Two wide drawers in each desk need a floor that carries 10 kg, so 300 a year. The drawer's front is curved, and a 6 mm deep groove in it follows the curve. Measured from the case's front line, the groove's bottom lies 16 mm back at the middle, 18 mm forward between 166 and 250 mm either side, and 16 back again from 335 mm outwards. Grooves in the drawer sides have their bottoms 730 mm apart. All grooves are 6.2 mm high and start 10 mm above the drawer's lower edge. The drawer back, 9 mm thick, stands from 370 to 379 mm, and its underside is 16 mm above the drawer's lower edge. Stop blocks 7 mm high pass underneath. Rooms are dry in winter and damp in summer.

Plywood, 6 mm thick, fits the grooves with 0.2 mm to spare and hardly moves with the seasons, so it can be glued all round and stiffen the drawer. A solid floor would need room to swell.

The sheet is routed to 729.6 mm wide, 0.2 mm short at each side. Its front edge repeats the curve 0.5 mm short of the groove's bottom, so the joint closes before the sheet bottoms out. The rear edge runs under the drawer back and ends flush with it at 379 mm, which lets the floor slide in from behind. As a strip spanning front to back, 382 mm at the longest, it sags about 0.8 mm under 100 N spread over it, with a modulus of 7,000 MPa. The underside stays 3 mm above the stop blocks. It is left without varnish, as it is glued on every edge and hidden below.

The part in FreeCAD (millimetres):

```python
"""Drawer bottom. y = 0 is the case's front line, z = 0 the sheet's underside, 10 mm above the drawer's lower edge."""

import FreeCAD as App
import Part
from FreeCAD import Vector

PANEL = 18
BACK = 6
HOUSING = 6
FIT = 0.2
WIDTH = 780
INNER = WIDTH / 2 - PANEL
SWELL, CROWN_X, CROWN = 34, 208, 42  # the serpentine: height, place and half width of each crown
FRONT_T, INNER_END, DRAWER_T, DRAWER_PLAY = 22, 335, 12, 1
DRAWER_BACK_Y = 370
DRAWER_BACK_T = 9


def line(start, end):
    return Part.LineSegment(start, end).toShape()


def tangent_arc(edge, end):
    """An arc that leaves the end of an edge smoothly and runs to a point."""
    start = edge.valueAt(edge.LastParameter)
    tangent = edge.tangentAt(edge.LastParameter)
    chord = end - start
    bisector = tangent + chord / chord.Length
    middle = start + bisector * (chord.Length / bisector.Length**2)
    return Part.Arc(start, middle, end).toShape()


def serpentine(half, y, end):
    """The line of the drawer fronts in plan: two crowns, joined by tangent arcs."""
    inner, outer = CROWN_X - CROWN, CROWN_X + CROWN
    middle = y - SWELL / 2
    edges = [line(Vector(-half, y, 0), Vector(-end, y, 0))]
    edges.append(tangent_arc(edges[-1], Vector(-(outer + end) / 2, middle, 0)))
    edges.append(tangent_arc(edges[-1], Vector(-outer, y - SWELL, 0)))
    edges.append(line(Vector(-outer, y - SWELL, 0), Vector(-inner, y - SWELL, 0)))
    edges.append(tangent_arc(edges[-1], Vector(-inner / 2, middle, 0)))
    edges.append(
        Part.Arc(Vector(-inner / 2, middle, 0), Vector(0, y, 0), Vector(inner / 2, middle, 0)).toShape()
    )
    edges.append(tangent_arc(edges[-1], Vector(inner, y - SWELL, 0)))
    edges.append(line(Vector(inner, y - SWELL, 0), Vector(outer, y - SWELL, 0)))
    edges.append(tangent_arc(edges[-1], Vector((outer + end) / 2, middle, 0)))
    edges.append(tangent_arc(edges[-1], Vector(end, y, 0)))
    edges.append(line(Vector(end, y, 0), Vector(half, y, 0)))
    return edges


def swelled(half, back, y, end):
    """A plan with a serpentine front and a straight back."""
    sides = [
        line(Vector(half, y, 0), Vector(half, back, 0)),
        line(Vector(half, back, 0), Vector(-half, back, 0)),
        line(Vector(-half, back, 0), Vector(-half, y, 0)),
    ]
    return Part.Face(Part.Wire(serpentine(half, y, end) + sides))


result = swelled(
    INNER - DRAWER_PLAY + HOUSING - DRAWER_T - FIT,
    DRAWER_BACK_Y + DRAWER_BACK_T,
    FRONT_T - HOUSING + 0.5,
    INNER_END,
).extrude(Vector(0, 0, BACK))
Part.show(result)
```
